On each side of a crane leg, one upright plate passes the leg's weight to two wheel bogies. Heights are from the floor and distances from the leg's centre along the track. The plate stands on a deck at 680 mm, is welded to a square sleeve reaching 410 mm each way, and carries equipment shelves at 1,130 mm. Bogie pivots are in 190 mm bosses at ±975, 965 high, each loaded with up to 577 kN. Square 65 mm stop bars pass through 199 mm either side of each pivot, 802 high, their tops leaning 13.7° toward it. Hose bundles 80 mm across pass at ±660, 835 high. A turning bolt head, 35 mm across, reaches 6 mm into the plate's plane below one of the pivots, 682 high. Cabinet fronts limit the length to ±1,244. It is used outdoors, 48 a year.

From the sleeve's edge to a pivot is 565 mm, so 577 kN gives 326 kN m at the weld. A plate 450 high and 51 thick takes this with 190 MPa; S355 of that thickness yields at about 335.

One flame-cut plate, 2,480 mm long, does the whole job. All openings go straight through, so it needs no bending and no built-up section. It is symmetrical, and the same plate serves both sides of the leg.

- The boss holes are 190.1 mm and the square holes 65.1 mm. These edges are dressed to fit, and the welds then carry the load.
- The 90 mm hose holes are near mid-height, where bending stress is low.
- A notch 35 mm high in the lower edge below each pivot clears the turning bolt head, whichever end is driven.

The upper corners are cut off by 130 mm. Paint follows welding.

The part in FreeCAD (millimetres):

```python
"""Side frame, drawn lying flat: x runs along the track from the leg's centre, y is the height from the floor, z the thickness."""

import math
import FreeCAD as App
import Part
from FreeCAD import Vector

T51 = 50.8
FIT_UP = 0.1  # a cut opening is dressed to what is welded into it, and the weld fills the rest
TRACK_H = 400
DECK_TOP = 680
FRAME_L, FRAME_TOP, FRAME_NOSE, HOSE_HOLE, HOSE_Y, HOSE_Z = 2480, 1130, 130, 90, 660, 835
CHAIN_PITCH = 25.4
CHAIN_LINKS = 44
SPROCKET_TEETH = 23
AXLE_PITCH = (CHAIN_LINKS - SPROCKET_TEETH) / 2 * CHAIN_PITCH
WHEEL_D = 240
AXLE_Z = TRACK_H + WHEEL_D / 2
CHEEK_R = (80, 100)
PIVOT_Y = 975
PIVOT_Z = 965
BOSS_D = 190
CHEEK_LEAN = math.degrees(math.atan2(AXLE_PITCH / 2 + CHEEK_R[0] - CHEEK_R[1], PIVOT_Z - AXLE_Z + CHEEK_R[1] - CHEEK_R[0]))
ROCK_STOP, ROCK_STOP_R, ROCK_GAP, ROCK_STOP_UP = 65, 3, 1.5, 200  # a bogie rocks 0.4 degrees each way, so a wheel rises 2 at most
Z = Vector(0, 0, 1)
ROCK_STOPS = [
    App.Placement(Vector(s * (AXLE_PITCH / 2 + CHEEK_R[0]), AXLE_Z + CHEEK_R[0], 0), App.Rotation(Z, s * CHEEK_LEAN))
    * App.Placement(Vector(s * (ROCK_STOP / 2 + ROCK_GAP), ROCK_STOP_UP, 0), App.Rotation())
    for s in (-1, 1)
]


def both(points):
    """A symmetric outline from its right half."""
    return [*points, *[(-x, y) for x, y in reversed(points)]]


def outline(points):
    corners = [Vector(x, y, 0) for x, y in points]
    return Part.Face(Part.makePolygon(corners + corners[:1]))


def plate(points, t, *holes):
    """A cut plate on z = 0; each group of holes is (diameter, places)."""
    p = outline(points).extrude(Z * t)
    for d, places in holes:
        for x, y in places:
            p = p.cut(Part.makeCylinder(d / 2, t, Vector(x, y, 0)))
    return p


notch = [(PIVOT_Y - y, DECK_TOP + z) for y, z in both([(70, 0), (35, 35)])]  # over the turning bolt head
half = [*notch, (FRAME_L / 2, DECK_TOP), (FRAME_L / 2, FRAME_TOP - FRAME_NOSE), (FRAME_L / 2 - FRAME_NOSE, FRAME_TOP)]
p = plate(both(half), T51, (BOSS_D + FIT_UP, both([(PIVOT_Y, PIVOT_Z)])), (HOSE_HOLE, both([(HOSE_Y, HOSE_Z)])))

side = ROCK_STOP + FIT_UP
opening = Part.makeBox(side, side, T51, Vector(-side / 2, -side / 2, 0))
opening = opening.makeFillet(ROCK_STOP_R, [e for e in opening.Edges if abs(e.CenterOfMass.z - T51 / 2) < 0.01])
for x, y in both([(PIVOT_Y, 0)]):
    for stop in ROCK_STOPS:
        place = App.Placement(Vector(x, y, 0), App.Rotation()) * stop
        p = p.cut(opening.transformed(place.toMatrix()))

result = p
Part.show(result)
```
